A screwed bronze gland seals the rod of a hydraulic cylinder, and it needs something to screw into. Design the plate that holds it against the cylinder's front block.

Measure from the block's front face, where the plate lies flat. The gland has a 1 5/8-16 UN thread over its first 6.5 mm, then narrows at 30° to a 38.07 mm nose, reached 9.3 mm out. Tightened, it pulls the plate forward with about 8 kN.

Four 9.5 mm tie rods pass through on a 41.4 mm square. Their nuts, 14.3 mm across flats, press on the plate's front with 12.9 kN each. The gland must unscrew forwards while these nuts stay tight. The machine leaves 70 mm across. Make 200 a year.

The nuts press at the four corners and the gland pulls at the middle, so a square plate suits both. It is 62.7 mm square and 9.5 mm thick. That thickness covers the gland's thread and its taper, which end 9.3 mm out.

The plate is C45, cut as a slice from square bar and milled all over. The large thread is cut on the lathe, through the full thickness, so the gland can leave by the front. Both mouths have a 0.4 mm lead-in.

The tie-rod holes are 9.9 mm, loose enough for the plate to settle where the gland centres it. Between each hole and the thread 3.7 mm of metal remains. Edges are broken and the surface is blackened.

The part in CadQuery (millimetres):

```python
"""Retainer."""

import cadquery as cq

INCH = 25.4
EDGE = 0.4  # broken edges
GLAND_D = 13 / 8 * INCH
BAR_CORNER = 0.8
RETAINER_SQUARE = 62.7
RETAINER_T = 3 / 8 * INCH
TIE_SQUARE = 41.4
TIE_HOLE = 9.9
TIE_POINTS = [(a * TIE_SQUARE / 2, b * TIE_SQUARE / 2) for a, b in ((1, 1), (-1, 1), (-1, -1), (1, -1))]

retainer = (
    cq.Workplane("XY")
    .box(RETAINER_SQUARE, RETAINER_SQUARE, RETAINER_T, centered=(True, True, False))
    .edges("|Z")
    .fillet(BAR_CORNER)
    .faces(">Z")
    .workplane(origin=(0, 0, 0))
    .pushPoints(TIE_POINTS)
    .hole(TIE_HOLE)
    .faces(">Z")
    .workplane(origin=(0, 0, 0))
    .hole(GLAND_D)
    .faces("|Z")
    .edges()
    .chamfer(EDGE)
)

result = retainer
```
